This part joins 6.35 x 0.89 mm gas tube to a flat metal gasket, 11.9 mm outside, 5.6 mm inside and about 150 HV, which an opposing round ring of 7.85 mm diameter, 0.4 mm proud, presses from the far side. Measured back from the gasket contact, a nut's lip with a 9.1 mm bore pushes at 4.8 mm with up to 12 kN, and the tube is butt welded without filler at no more than 21 mm, with 8 mm of straight end for the weld head; the nut's thread, 12.75 mm at its smallest, must pass over the part, and a gasket retainer needs 1.5 mm of straight 11.4 mm diameter near the gasket. It carries dry process gas at 351 bar or high vacuum, is remade often with 1/8 turn at 1.411 mm pitch, needs wetted faces of Ra 0.4 µm, and 100,000 are wanted a year.

The gasket sets the material. The sealing ring must stay harder than 150 HV, yet the other end must weld cleanly, so I use strain-hardened 316L bar of at least 260 HV and 600 MPa yield. Turning from bar avoids the laps and pores that heading or casting can leave in wetted metal.

A bead of 0.8 mm section radius mirrors the opposing ring. Sunk 0.09 mm, it bears on a 0.73 mm band at about 670 MPa. Lands 0.4 mm lower keep clear of the gasket.

The 12.65 mm collar gives the nut 52.8 mm², or 227 MPa, and still passes its thread. An undercut beside it ends the root radius at 9.09 mm, just inside the lip's bore. The 8.9 mm neck guides that bore with 0.1 mm a side.

The 4.6 mm bore matches the tube and leaves a 0.875 mm wall, stressed to 113 MPa at 351 bar. It is honed, then electropolished. The 9.6 mm stub gives the weld head its grip, and the whole part is 18.3 mm long.

CAD program (OpenSCAD, mm):

```openscad
// Gland. Z starts at the weld face and rises to the bead's crest, the gasket contact at Z = LENGTH.

$fn = 96;

LENGTH = 18.3;  // weld face to the bead's crest
BORE_D = 4.6;  // honed and electropolished to Ra 0.25 or finer
STUB_D = 6.35;
STUB_L = 9.6;
WELD_EDGE = 0.05;  // barely broken, for an orbital weld without filler
CONE_ANGLE = 60;  // from the axis
CONE_BLEND = 0.4;
NECK_D = 8.9;
COLLAR_D = 12.65;
COLLAR_L = 1.6;
COLLAR_EDGE = 0.2;
HEAD_D = 11.4;
HEAD_EDGE = 0.5;  // lead-in for the retainer
SHOULDER_TO_CREST = 4.8;
RELIEF_L = 1.1;
RELIEF_ANGLE = 15;
RELIEF_R = 0.3;
BEAD_D = 7.85;  // circle of the crest
BEAD_H = 0.4;  // over the lands on both sides
BEAD_R = 0.8;
FOOT_R = 0.25;  // at the foot of bead and head
FLARE_D = 5.6;  // the bore opens as far as the gasket's bore
FLARE_ANGLE = 45;  // from the axis
CONE_Z = STUB_L + (NECK_D - STUB_D) / 2 / tan(CONE_ANGLE);
SHOULDER_Z = LENGTH - SHOULDER_TO_CREST;
RELIEF_Z = SHOULDER_Z - RELIEF_L;
RELIEF_D = NECK_D - 2 * RELIEF_L * tan(RELIEF_ANGLE);
HEAD_Z = SHOULDER_Z + COLLAR_L;
LAND_Z = LENGTH - BEAD_H;
FLARE_Z = LAND_Z - (FLARE_D - BORE_D) / 2 / tan(FLARE_ANGLE);

// Centres of the foot fillets, seen from the centre of the bead's arc
FOOT_RISE = BEAD_R - BEAD_H + FOOT_R;
FOOT_X = sqrt(pow(BEAD_R + FOOT_R, 2) - pow(FOOT_RISE, 2));
FOOT_ANGLE = atan2(FOOT_RISE, FOOT_X);

ARC_STEPS = 16;

function unit(v) = v / norm(v);

function arc(centre, r, start, end) = [
    for (i = [0 : ARC_STEPS])
        let (a = start + (end - start) * i / ARC_STEPS)
        centre + r * [cos(a), sin(a)]
];

// Arc of radius r that rounds the corner p between its neighbours a and b
function fillet(a, p, b, r) =
    let (
        u = unit(a - p),
        v = unit(b - p),
        half = acos(u * v) / 2,
        centre = p + unit(u + v) * r / sin(half),
        spoke = p + u * r / tan(half) - centre,
        start = atan2(spoke[1], spoke[0]),
        turn = sign(u[1] * v[0] - u[0] * v[1]) * (180 - 2 * half)
    )
    arc(centre, r, start, start + turn);

module section() {
    stub_end = [STUB_D / 2, STUB_L];
    neck_start = [NECK_D / 2, CONE_Z];
    neck_end = [NECK_D / 2, RELIEF_Z];
    relief_end = [RELIEF_D / 2, SHOULDER_Z];

    polygon(concat(
        // inner land, flare and bore
        [
            [FLARE_D / 2, LAND_Z],
            [BORE_D / 2, FLARE_Z],
            [BORE_D / 2, WELD_EDGE],
            [BORE_D / 2 + WELD_EDGE, 0]
        ],
        // stub
        [
            [STUB_D / 2 - WELD_EDGE, 0],
            [STUB_D / 2, WELD_EDGE]
        ],
        fillet([STUB_D / 2, 0], stub_end, neck_start, CONE_BLEND),
        // neck
        fillet(stub_end, neck_start, neck_end, CONE_BLEND),
        [neck_end],
        // relief
        fillet(neck_end, relief_end, [COLLAR_D / 2, SHOULDER_Z], RELIEF_R),
        // collar
        [
            [COLLAR_D / 2 - COLLAR_EDGE, SHOULDER_Z],
            [COLLAR_D / 2, SHOULDER_Z + COLLAR_EDGE],
            [COLLAR_D / 2, HEAD_Z - COLLAR_EDGE],
            [COLLAR_D / 2 - COLLAR_EDGE, HEAD_Z]
        ],
        // head and outer land
        fillet([COLLAR_D / 2, HEAD_Z], [HEAD_D / 2, HEAD_Z], [HEAD_D / 2, LAND_Z], FOOT_R),
        [
            [HEAD_D / 2, LAND_Z - HEAD_EDGE],
            [HEAD_D / 2 - HEAD_EDGE, LAND_Z]
        ],
        // bead between its feet
        arc([BEAD_D / 2 + FOOT_X, LAND_Z + FOOT_R], FOOT_R, 270, 180 + FOOT_ANGLE),
        [
            for (i = [1 : 2 * ARC_STEPS - 1])
                let (a = FOOT_ANGLE + (180 - 2 * FOOT_ANGLE) * i / (2 * ARC_STEPS))
                [BEAD_D / 2 + BEAD_R * cos(a), LENGTH - BEAD_R + BEAD_R * sin(a)]
        ],
        arc([BEAD_D / 2 - FOOT_X, LAND_Z + FOOT_R], FOOT_R, -FOOT_ANGLE, -90)
    ));
}

module gland() {
    rotate_extrude()
        section();
}

gland();
```
